This is the front half of a toy robot's head and neck. The rear half meets it on a plane through the neck's axis. Heights are in mm from the top of the body's collar.

- Body: 7.2 bore from −2.2 to −1.2, a 10.0 room below it down to −4.6, and an 8.6 seat above it for a 7 × 1 O-ring. A 30° wide stop stands in the room at the front. The head turns 25° each way.
- Two antennae stand in the seam, 11.2 apart. Each has a 2.8 × 3.4 oval neck, 1.9 long, above a foot 5.4 square and 1.5 thick.
- Eyes: two 3 mm LEDs with 3.8 flanges. One sits in a yellow iris, 8.2 across, with a 5.1 sleeve behind it.
- Two leads come up through the neck.
- Loads: 70 N up or down on the head, 70 N either way on an antenna, 0.34 N m of twist.
- 200,000 a year.

The antennae stand in the seam, so the two halves can trap them without screws. The part is ABS, injection moulded, and pins from the rear half enter two posts for solvent welding.

The neck is 7.0 mm outside and 4.6 mm inside, which passes the leads; with both halves, a straight 70 N pull gives 3.2 MPa. Its 9.6 mm flange keeps the head on, and an 80° notch round the 30° stop allows 25° each way. Two moulded folds rest on the collar.

Walls are 1.3 mm, but the roof and the floor are 1.8 mm: an antenna's foot pulls against the roof, and the floor leads that pull to the neck. A stirrup 0.9 mm thick hangs below each foot with 0.15 mm of room, to keep a push from driving the antenna into the head.

The large eye's ring stands 1.0 mm proud round an 8.4 mm seat. The small eye has its own cup and a 3.1 mm bore for the LED.

The model, in CadQuery:

```python
"""Head front."""

from math import cos, radians, sin, tan
import cadquery as cq

SIDES = (-1, 1)  # right, left
WALL = 1.3
RIB = 0.9
CORE_DRAFT = 0.6
PEG_D = 1.6
BOSS_D = 3.6
PLAY = 0.2
NECK_D, NECK_BORE, NECK_LIP, NECK_FLANGE_D, NECK_FLANGE_T = 7.0, 4.6, 2.2, 9.6, 1.9
NECK_TURN, NECK_STOP_ANGLE = 25, 15
NECK_END = -NECK_LIP - PLAY - NECK_FLANGE_T
FOLD_R, FOLD_PITCH, FOLD_Z, FOLD_LEAN = 5.9, 2.2, -0.8, 8
HEAD_W, HEAD_H, HEAD_D, HEAD_EDGE_R, HEAD_DRAFT = 27.0, 13.6, 20.4, 1.7, 1.5
HEAD_Y, HEAD_Z, HEAD_LEAN = -2.2, 9.1, 12.5
BIG_EYE = (-4.7, -0.5)
BIG_RING_R = 5.6
BIG_RING_H = 1.0
IRIS_R = 4.1
SMALL_EYE, SMALL_RING_R, SMALL_RING_H, SMALL_CUP_R = (8.7, -1.1), 3.45, 0.8, 2.2
LED_BORE = 3.1
LED_SLEEVE_D = 5.1
SMALL_EYE_SEAT = -3.1
HEAD_PINS, ROOF = [(-9.3, 1.8), (2.9, -0.6)], 1.8  # roof and floor are thicker, to bear a pull on an antenna
ANTENNA_Y = 5.6
ANTENNA_NECK, ANTENNA_FLARE, ANTENNA_FOOT = (2.8, 3.4), 0.4, (5.4, 5.4, 1.5)  # an oval neck, as stout as the stalk's root
ANTENNA_UNDER = -ROOF - 0.12  # where the neck meets the foot, from the top of the roof
CRADLE_ROOM, CRADLE_LEAD_IN = (0.2, 0.15, 0.3), 0.3  # beside and under an antenna's foot, and the corners' radius
CRADLE_RELIEF_D = 3.6  # clears the gate's scar under the foot


def toward(start, length, angle):
    return start[0] + length * cos(radians(angle)), start[1] + length * sin(radians(angle))


def in_head(part):
    """Moves a part from the head's own frame to its place on the neck."""
    return part.rotate((0, 0, 0), (1, 0, 0), HEAD_LEAN).translate((0, HEAD_Y, HEAD_Z))


def rod(at, x0, x1, d, end_d):
    """A tapered round bar along X."""
    return cq.Workplane(
        obj=cq.Solid.makeCone(d / 2, end_d / 2, abs(x1 - x0), cq.Vector(x0, *at), cq.Vector(x1 - x0, 0, 0))
    )


def post(at, x0, x1, d, draft=CORE_DRAFT):
    """A boss or core pin along X that has d at x0 and grows by its draft toward x1."""
    return rod(at, x0, x1, d, d + 2 * abs(x1 - x0) * tan(radians(draft)))


def turned(seat, profile, angle=360):
    """A solid of revolution about the seat's y axis from (r, y) corners."""
    return seat.polyline(profile).close().revolve(angle, (0, 0), (0, -1))


def head_box(inset, height, edges):
    """The front half of the head's box, that much inside its skin."""
    return (
        cq.Workplane("YZ")
        .rect(HEAD_W - 2 * inset, height)
        .extrude(HEAD_D / 2 - inset, taper=HEAD_DRAFT)
        .edges(edges)
        .fillet(HEAD_EDGE_R - inset)
    )


def neck_room():
    """The inside of the neck."""
    top = HEAD_Z - 3
    bore, wide, low = NECK_BORE / 2, NECK_BORE / 2 + 1.8, NECK_END - 1
    profile = [(0, low - 1), (bore, low), (bore, 1.2), (wide, 2.4), (wide, top), (0, top)]
    return turned(cq.Workplane("YZ"), profile, 180)


def antenna_notch(side, more=0.05):
    """The hole for an antenna's neck through the roof, flared where it meets the foot."""
    slot = [size + 2 * more for size in reversed(ANTENNA_NECK)]
    flared = [size + 2 * ANTENNA_FLARE for size in slot]
    return (
        cq.Workplane("XY", origin=(0, side * ANTENNA_Y, HEAD_H / 2 + ANTENNA_UNDER))
        .slot2D(*flared, 90)
        .workplane(offset=ANTENNA_FLARE)
        .slot2D(*slot, 90)
        .workplane(offset=10 * more - ANTENNA_UNDER - ANTENNA_FLARE)
        .slot2D(*slot, 90)
        .loft(ruled=True)
    )


def antenna_cradle(side):
    """A stirrup that hangs from the roof round an antenna's foot, and takes a push on the antenna."""
    _, width, height = ANTENNA_FOOT
    beside, under, radius = CRADLE_ROOM
    floor = HEAD_H / 2 + ANTENNA_UNDER - height - under
    y = side * ANTENNA_Y

    def block(wall, taper):
        outline = (
            cq.Sketch()
            .rect(width + 2 * (beside + wall), HEAD_H / 2 + 2 * wall)
            .vertices()
            .fillet(radius + wall)
        )
        return (
            cq.Workplane("YZ", origin=(0, y, floor + HEAD_H / 4))
            .placeSketch(outline)
            .extrude((HEAD_D - WALL) / 2, taper=taper)
        )

    above = cq.Workplane("XY", origin=(0, y, HEAD_H / 2 - WALL)).box(30, 10, 10, centered=(True, True, False))
    relief = cq.Workplane("XY", origin=(0, y, floor - RIB / 2)).cylinder(2 * RIB, CRADLE_RELIEF_D / 2)
    return (
        block(RIB, -CORE_DRAFT)
        .cut(block(0, CORE_DRAFT))
        .faces("<X")
        .wires(cq.selectors.LengthNthSelector(0))
        .edges()
        .chamfer(CRADLE_LEAD_IN)
        .cut(above)
        .cut(relief)
    )


def bellows():
    """The two leaning folds of the neck."""
    waist = FOLD_R - 0.6
    folds = cq.Workplane("YZ").moveTo(0, 0).lineTo(waist, 0)
    for k in (0, 1):
        folds = folds.threePointArc((FOLD_R, (k + 0.5) * FOLD_PITCH), (waist, (k + 1) * FOLD_PITCH))
    return (
        folds.lineTo(waist, 2 * FOLD_PITCH + 0.2)
        .lineTo(0, 2 * FOLD_PITCH + 0.2)
        .close()
        .revolve(180, (0, 0), (0, -1))
        .rotate((0, 0, 0), (1, 0, 0), FOLD_LEAN)
        .translate((0, 0, FOLD_Z))
    )


def head_shell():
    """One half of head and neck, on the +X side of the seam."""
    under, notch = NECK_END + NECK_FLANGE_T, NECK_TURN + NECK_STOP_ANGLE
    stub = [(0, NECK_END), (NECK_FLANGE_D / 2, NECK_END), (NECK_FLANGE_D / 2, under), (NECK_D / 2, under), (NECK_D / 2, 1), (0, 1)]
    shell = (
        bellows()
        .intersect(cq.Workplane("XY", origin=(0, 0, 0.03)).box(20, 20, 10, centered=(True, True, False)))
        .union(turned(cq.Workplane("YZ"), stub, 180))
        .union(in_head(head_box(0, HEAD_H, "not <X")))
        .cut(neck_room().union(in_head(head_box(WALL, HEAD_H - 2 * ROOF, "|Z and >X"))))
    )
    for side in SIDES:
        shell = shell.cut(in_head(antenna_notch(side)))
    for side in SIDES:
        shell = shell.union(in_head(antenna_cradle(side)))
    stop_run = (  # the notch in which the neck stop runs
        cq.Workplane("XY", origin=(0, 0, NECK_END))
        .moveTo(*toward((0, 0), NECK_D / 2, -notch))
        .lineTo(*toward((0, 0), 7, -notch))
        .lineTo(*toward((0, 0), 7, notch))
        .lineTo(*toward((0, 0), NECK_D / 2, notch))
        .threePointArc((NECK_D / 2, 0), toward((0, 0), NECK_D / 2, -notch))
        .close()
        .extrude(NECK_FLANGE_T)
    )
    return shell.cut(stop_run)


def eye_openings():
    """The seat of the large eye, and the cup and bore of the small one."""
    back, sleeve = SMALL_EYE_SEAT - 0.5, (LED_SLEEVE_D + PLAY) / 2
    big = [(0, back), (sleeve, back), (sleeve, -0.3), (IRIS_R + PLAY / 2, -0.3), (IRIS_R + PLAY / 2 + 0.05, 2), (0, 2)]
    small = [(0, back), (LED_BORE / 2 - 0.02, back), (LED_BORE / 2 + 0.02, 0.1), (SMALL_CUP_R - 0.2, 0.2), (SMALL_CUP_R, SMALL_RING_H + 0.1), (0, SMALL_RING_H + 0.1)]
    return [
        turned(cq.Workplane("YX", origin=(HEAD_D / 2, *at)), profile)
        for at, profile in ((BIG_EYE, big), (SMALL_EYE, small))
    ]


head = head_shell()
for at in HEAD_PINS:
    head = head.union(in_head(post(at, 0, HEAD_D / 2 - WALL / 2, BOSS_D - 0.2)))
for at, radius, height in ((BIG_EYE, BIG_RING_R, BIG_RING_H), (SMALL_EYE, SMALL_RING_R, SMALL_RING_H)):
    ring = rod(at, HEAD_D / 2 - 1.1, HEAD_D / 2 + height, 2 * radius, 2 * (radius - 0.05))
    head = head.union(in_head(ring.faces(">X").edges().fillet(0.65)))
backing = (
    cq.Workplane("YZ", origin=(HEAD_D / 2 - WALL - 0.3, *BIG_EYE))
    .circle(IRIS_R + 0.3)
    .extrude(WALL + 0.3 - 1)
)
head = head.union(in_head(backing))
head = head.union(in_head(post(SMALL_EYE, HEAD_D / 2 + SMALL_EYE_SEAT, HEAD_D / 2 - 0.5, LED_SLEEVE_D)))
for opening in eye_openings():
    head = head.cut(in_head(opening))
for at in HEAD_PINS:
    head = head.cut(in_head(post(at, HEAD_D / 2 - WALL, 0, PEG_D - 0.13)))

result = head
```
